Inside a toy mouse, a soft rubbery tab hangs through the body and has to be locked there for good, by hand, in one push from behind. The tab lies at y 18.9 to 21.0 mm from the nose tip and has a slot 4.5 mm wide, with its floor 14.1 mm above the toy's floor; the body's collar, with 1 mm walls in front of the tab and behind it, ends at 15.3 mm. A bite can pull the tab upward with 50 N. We build 300,000 toys a year, with one lock in each.

The lock is a flat key that crosses the slot and bears on the collar in front and behind. At 1.2 mm thick it fills the height between slot floor and collar, so the tab cannot move up.

With 25 N on each wall, bending is about 25 N × 1.1 mm over a section modulus of 1.06 mm³, or 26 MPa. Acetal carries that with margin.

The key is 4.4 mm wide. Barbs of 0.5 mm on each side squeeze through the soft slot and come out in front of the tab, so the key itself can stay stiff. Ahead of them a tapered nose 1.9 mm long finds the slot and reaches under the front wall. A head 7 mm wide stops the push and gives the thumb something to press. Being flat, the key moulds in a simple two-part tool.

The part in CadQuery (millimetres):

```python
"""Ear key. Pushed through the ears' tab under the shell's collar, until its barbs come out in front. y runs back from the nose tip; z = 0 is the slot's floor, at the brief's height of 14.1"""

import cadquery as cq

PLAY = 0.1  # between mouldings that sit together
LEAD_IN = 0.3
EAR_TAB_Y = (18.9, 21)
EAR_KEY_W, EAR_KEY_T, EAR_KEY_BARB, EAR_KEY_NOSE, EAR_KEY_HEAD = 4.4, 1.2, 0.5, 2.2, (7, 2.4)

half, front, rear = EAR_KEY_W / 2, EAR_TAB_Y[0] - PLAY / 2, EAR_TAB_Y[1] + PLAY / 2
side = [(half - LEAD_IN, front - EAR_KEY_NOSE), (half + EAR_KEY_BARB, front - LEAD_IN), (half + EAR_KEY_BARB, front), (half, front),
        (half, rear), (EAR_KEY_HEAD[0] / 2, rear), (EAR_KEY_HEAD[0] / 2, rear + EAR_KEY_HEAD[1])]
key = (
    cq.Workplane("XY")
    .polyline(side + [(-x, y) for x, y in side[::-1]])
    .close()
    .extrude(EAR_KEY_T)
)

result = key
```
